Three hydraulic hoses loop over the front of a mower to its cutting head. They pass an upright steel post on the head and need an arm that holds them clear of the housing. The post has a round cap, 78 mm in diameter, with a straight side 26 mm high. The arm starts there, 14 mm below the cap's top; take that point as the datum.

The hoses are strapped together, and the bundle's middle must hang about 135 mm out from the cap and 80 mm down. With oil and shaking they load the arm with up to 200 N. The bundle shifts and rubs a little as the machine works. Rain and wet grass are constant. We build 200 a year.

The hoses hang lower than the cap, so the arm slopes down at 25° and is 180 mm long. Its tip is 163 mm out and 76 mm down. The tie goes round it 135 mm out, which is 149 mm along the tube and leaves 31 mm of tube beyond. That alone would not keep it from slipping off: on this slope 200 N pulls the tie down the tube with 85 N, and friction alone would need a coefficient of 0.47, where wet plastic on smooth steel has about 0.2. So a stop stands just below the tie: a stub of 8 mm stainless round bar, 10 mm high with a rounded top, welded on the tube's upper side 160 mm along from the datum. It begins 7 mm from the tie's middle, which leaves room for a tie up to 14 mm wide. Even at the stub's top, 85 N would bend it with only 17 MPa.

It is a piece of round tube, 25 x 3 mm, so there is no edge along it to cut a hose. The sawn rim at the lower end would be one, though, and the hoses pass close to it. So its outer edge is rounded to 2 mm and its bore deburred. I choose stainless steel because the hoses would soon rub paint off. The lower end is open and lets water run out.

Two saw cuts shape the tube: one square, one at 25°, so that the upper end stands upright against the cap's side for welding. The cap is round, so this flat end touches it only along the middle and stands 2.1 mm off at each side. The end is also 27.6 mm high, and its lowest 1.8 mm hang below the cap's straight side. The weld goes all round and must fill these gaps. At the root, 200 N x 135 mm is 27 N m. The tube's section modulus is 1,020 mm3, so the stress is 26 MPa.

The part in CadQuery (millimetres):

```python
"""Hose arm. Drawn level along x, with the datum on the cap's side at the origin and z up; when fitted, it is turned to slope down at 25 degrees. The hoses are tied near its square end, where a stop on the upper side holds the tie."""

import math

import cadquery as cq

HOSE_ARM_D, HOSE_ARM_WALL, HOSE_ARM_LONG, HOSE_ARM_SLOPE = 25, 3, 180, 25
TIE_STOP_D, TIE_STOP_HIGH, TIE_STOP_AT, EDGE_ROUND = 8, 10, 160, 2

tube = (
    cq.Workplane("YZ", origin=(-20, 0, 0))
    .circle(HOSE_ARM_D / 2)
    .circle(HOSE_ARM_D / 2 - HOSE_ARM_WALL)
    .extrude(HOSE_ARM_LONG + 20)
)

stop = (
    cq.Workplane("XY", origin=(TIE_STOP_AT, 0, (HOSE_ARM_D - HOSE_ARM_WALL) / 2))
    .circle(TIE_STOP_D / 2)
    .extrude(TIE_STOP_HIGH + HOSE_ARM_WALL / 2)  # drawn from the middle of the wall
)

# everything beyond the sloping end at the cap
slope_run = HOSE_ARM_D * math.tan(math.radians(HOSE_ARM_SLOPE))
end_waste = (
    cq.Workplane("XZ")
    .polyline([
        (-slope_run, HOSE_ARM_D),
        (slope_run, -HOSE_ARM_D),
        (-30, -HOSE_ARM_D),
        (-30, HOSE_ARM_D),
    ])
    .close()
    .extrude(HOSE_ARM_D, both=True)
)

arm = tube.union(stop).cut(end_waste)
arm = arm.faces(">Z").edges().fillet(EDGE_ROUND)  # the stop's top
arm = arm.faces(">X").edges(cq.selectors.RadiusNthSelector(-1)).fillet(EDGE_ROUND)  # the rim's outer edge; the bore is only deburred

result = arm
```
